We need a cover for the battery opening in the rear wall of a robot's plastic hood. The wall is flat to 187 mm either side of centre, its lower edge is 40 mm above the floor and light lenses start at 255. The opening runs up from the lower edge: with its rounded corners it reaches 172 mm out and 217 high, and in the middle, to 109 mm out, 239 high. M6 threads sit in the wall at ±177 mm, at heights of 70 and 180.

Three controls stand about 7 mm inside the wall and must be worked with the cover on. Seen from behind: an isolator key at 140 left, 180 high; a capped charging socket at 140 right, 180 high; a brake selector at 140 right, 125 high. The electronics inside give off about 70 W. The battery has its own clamp. 200 a year.

Nothing bears on this cover, so it is a flat 2 mm sheet of 5052, laser-cut and powder coated. Four M6 screws hold it, and a fitter has it off in a minute.

It is 374 mm wide, exactly the flat part of the wall, so it needs no bend. It runs from the hood's lower edge to 245 mm, which laps the opening's highest point by 6 mm and stays below the lenses. At the sides it laps by 15 mm, and the screws sit in that strip.

Each control gets a round-ended opening of 50 × 42 mm, enough for fingers to turn a key or pull a cap. The controls stay behind the sheet, where a passing trolley can't catch them.

Ten vents of 70 × 4 mm in the upper middle give 28 cm² for warm air and are too narrow for a finger.

The part in build123d (millimetres):

```python
"""Hatch, drawn lying flat: x runs to the right from the wall's middle, seen from behind; y is the height above the floor; z points out of the robot."""

from build123d import *

SIDES = (-1, 1)
CLEAR = {3: 3.4, 4: 4.5, 5: 5.5, 6: 6.6, 8: 9}  # clearance holes, ISO 273 medium
SHEET = 2
SKIRT_Z = 40
HATCH_W = 330
HATCH_LAP = 22
HATCH_HIGH = 235
HATCH_SCREWS = [(side * (HATCH_W / 2 + 12), z) for side in SIDES for z in (70, 180)]
INLET_X, INLET_Z, RELEASE_Z = 140, 180, 125  # isolator and charge socket, brake release
FINGER_SLOT = (50, 42)


def patch(xs, ys, radius=0, mode=Mode.ADD):
    """A rectangle between two values on each axis of a sketch."""
    size = [abs(b - a) for a, b in (xs, ys)]
    with Locations((sum(xs) / 2, sum(ys) / 2)):
        RectangleRounded(*size, radius, mode=mode) if radius else Rectangle(*size, mode=mode)


def holes(d, at):
    with Locations(*at):
        Circle(d / 2, mode=Mode.SUBTRACT)


def span(size, middle=0):
    return middle - size / 2, middle + size / 2


def grid(across, along, about=(0, 0)):
    """The corners of a rectangle, or the ends of a line."""
    return sorted({(about[0] + i * across / 2, about[1] + j * along / 2) for i in SIDES for j in SIDES})


with BuildPart() as hatch:
    with BuildSketch():
        patch(span(HATCH_W + 2 * HATCH_LAP), (SKIRT_Z, HATCH_HIGH + 10), 8)
        holes(CLEAR[6], HATCH_SCREWS)
        with Locations(*grid(2 * INLET_X, 0, (0, INLET_Z)), (INLET_X, RELEASE_Z)):
            SlotOverall(*FINGER_SLOT, mode=Mode.SUBTRACT)
        with Locations((0, HATCH_HIGH - 40)), GridLocations(90, 12, 2, 5):  # vents
            SlotOverall(70, 4, mode=Mode.SUBTRACT)
    extrude(amount=SHEET)

result = hatch.part
```
